The start button of a floor-cleaning robot sits in a lit rim on the deck and works one small switch. Heights are from the floor, x and y from the switch's axis.

- Rim: opening 21 × 36 mm with 9.5 mm corners, long side along y; underside at 71.1, top at 74.7. Its flange covers 27 × 42 mm. Its 2 mm legs stand at (±6, ±18.5).
- Circuit board: top face at 64.6.
- Switch: body 6 × 6 mm, plunger top at 69.6, clicks after 0.25 mm at 1.6 N.
- A hard press must not load the switch far beyond its click.
- It must click wherever it is pressed, and never come out upward.
- A lamp at each end shines up at x = 0; keep 2.5 mm clear there.
- A charging lamp at (7, 0) must show.
- Top 1 to 2 mm above the deck at 74.5.
- 100,000 a year.

The button is a hollow cap of moulded ABS with 1.3 mm walls, 20.6 × 35.6 mm, which leaves 0.2 mm all round in the rim. Its top stands at 76, 1.5 mm above the deck.

A central post rests on the plunger. Two more posts beside the switch end 0.45 mm above the board, so they take a hard press 0.2 mm after the click.

Ears 1.3 mm thick reach under the rim with 0.2 mm of play and keep the cap in. Pressed at one end, the cap pivots on the ears at the other. The switch then clicks when the nearer stop has moved about 0.37 mm, still short of the board. The end ears come in pairs with 3 mm between them, which lets the lamp through. A 1.3 mm hole at x = 7 shows the charging lamp.

The part in CadQuery (millimetres):

```python
"""Start button."""

import math
import cadquery as cq

DRAFT = 1  # degrees
FINE_DRAFT = 0.6  # on the cap's outside
ROOT_BLEND = 0.5
PCB_T = 1.6
BUTTON = (20.6, 35.6, 9.3)
BUTTON_TOP = 76
BUTTON_DOT_X, BUTTON_DOT_D = 7, 1.3  # window of the charging lamp
BUTTON_WALL, BUTTON_EAR = 1.3, 2
END_EAR_X, END_EAR_W = 2.9, 2.8  # pressed at one end, the cap pivots on the ears of the other; a lamp shines between them
RING_Z = 71.1
BUTTON_PLAY, BUTTON_OVERTRAVEL = 0.2, 0.2  # between ears and rim, and past the switch's click
BUTTON_STOPS = [(0, -4.8), (0, 4.8)]  # meet the board beside the switch, after its click
BUTTON_PCB_Z = 63
TACT_H = 5
TACT_TRAVEL = 0.25


def slope(height, angle=DRAFT):
    return height * math.tan(math.radians(angle))


BUTTON_PCB_TOP = BUTTON_PCB_Z + PCB_T


def rounded(size, grow=0):
    """Sketch of a rectangle (length, width, corner radius), offset outward by grow."""
    return cq.Sketch().rect(size[0] + 2 * grow, size[1] + 2 * grow).vertices().fillet(size[2] + grow)


def peg(d, root, tip, draft=DRAFT):
    """Round post that is d across at the height root."""
    return (
        cq.Workplane("XZ")
        .polyline([(0, root), (d / 2, root), (d / 2 - slope(abs(tip - root), draft), tip), (0, tip)])
        .close()
        .revolve(360, (0, 0), (0, 1))
    )


foot = BUTTON_PCB_TOP + TACT_H
ceiling = BUTTON_TOP - BUTTON_WALL
ear_h = RING_Z - BUTTON_PLAY - foot  # under the light ring
base = cq.Workplane("XY", origin=(0, 0, foot))

side_ears = base.box(BUTTON[0] + 2 * BUTTON_EAR, 12, ear_h, centered=(True, True, False)).edges("|Z").fillet(1)
end_ear = base.box(END_EAR_W, BUTTON[1] + 2 * BUTTON_EAR, ear_h, centered=(True, True, False)).edges("|Z").fillet(0.8)
cavity = base.placeSketch(rounded(BUTTON, grow=-BUTTON_WALL)).extrude(ceiling - foot, taper=DRAFT)

button = (
    base.placeSketch(rounded(BUTTON))
    .extrude(BUTTON_TOP - foot, taper=FINE_DRAFT)
    .faces(">Z")
    .edges()
    .fillet(1)
    .union(side_ears)
    .union(end_ear.translate((-END_EAR_X, 0, 0)))
    .union(end_ear.translate((END_EAR_X, 0, 0)))
    .cut(cavity)
    .faces("|Z")
    .faces(">Z[-2]")
    .edges()
    .fillet(ROOT_BLEND)
)

button = button.union(peg(2.6, ceiling, foot))  # presses the switch
stop = peg(2.2, ceiling, BUTTON_PCB_TOP + TACT_TRAVEL + BUTTON_OVERTRAVEL)
for x, y in BUTTON_STOPS:
    button = button.union(stop.translate((x, y, 0)))

dot = cq.Workplane("XY", origin=(BUTTON_DOT_X, 0, ceiling)).circle(BUTTON_DOT_D / 2).extrude(BUTTON_WALL)
result = button.cut(dot)
```
